A plastic camera mast stands on the lid of a climbing robot, and this part joins the two. The mast is a tube of 48 mm outside and 42 mm inside diameter. Together with what it carries it weighs about 0.4 kg and ends 275 mm above the lid. The robot leans up to 45°. From the lid's top face, the tube has one 4.5 mm hole in its side, 20 mm up. The lid is 4 mm thick, with three 4.5 mm holes evenly spaced on a 26 mm circle, reached from below. One of them lies straight across the mast's axis from the tube's side hole, so that the camera looks forward. The mast must come off without opening the lid. No cable runs through here. Production is three a year.

The load is small: even with all the mass at the top, 0.4 × 9.81 × 0.275 × sin 45° is under 0.8 N·m. What matters is that the mast stands straight and comes off easily.

A plug inside the tube does both. It is turned from 6061-T6 bar to 41.8 mm, 0.2 mm less than the tube's bore, and is 30 mm high, so the tube is guided over most of its own diameter. With no cable to pass, it stays solid, at about 110 g.

Three M4 threads in its base, 10 mm deep, take the screws that come up through the lid. One M4 thread in its side, 20 mm up and 11 mm deep, takes the screw that holds the tube. Undoing that one screw frees the tube. The two sets of holes end about 7 mm apart in height. A 1 mm chamfer on the top edge leads the tube on.

The model, in CadQuery:

```python
"""Mast foot."""

import cadquery as cq

PITCH = {3: 0.5, 4: 0.7, 5: 0.8, 6: 1, 8: 1.25}
EDGE = 0.5
CUT_PLAY = 0.2
MAST_D = 48
MAST_WALL = 3
MAST_FOOT_L, MAST_FOOT_CIRCLE, MAST_SCREW_Z = 30, 26, 20


def mouth(point, outward, x_dir):
    """Where a hole begins; z points out of the metal."""
    return cq.Workplane(cq.Plane(origin=point, xDir=x_dir, normal=outward))


def drilled(body, at, diameter, depth):
    return body.cut(at.circle(diameter / 2).extrude(-depth))


def blind_thread(body, at, size, depth):
    body = drilled(body, at, size, depth)
    return drilled(body, at, size - PITCH[size], depth + 1.5 * PITCH[size])


def make_mast_foot():
    outside = MAST_D - 2 * MAST_WALL - CUT_PLAY
    foot = (
        cq.Workplane("XY")
        .circle(outside / 2)
        .extrude(MAST_FOOT_L)
        .faces("<Z").edges().chamfer(EDGE)
        .faces(">Z").edges().chamfer(1)
    )
    underside = mouth((0, 0, 0), (0, 0, -1), (1, 0, 0))
    foot = blind_thread(foot, underside.polarArray(MAST_FOOT_CIRCLE / 2, 0, 360, 3), 4, 10)
    side = mouth((-outside / 2, 0, MAST_SCREW_Z), (-1, 0, 0), (0, 1, 0))
    return blind_thread(foot, side, 4, 11)


result = make_mast_foot()
```
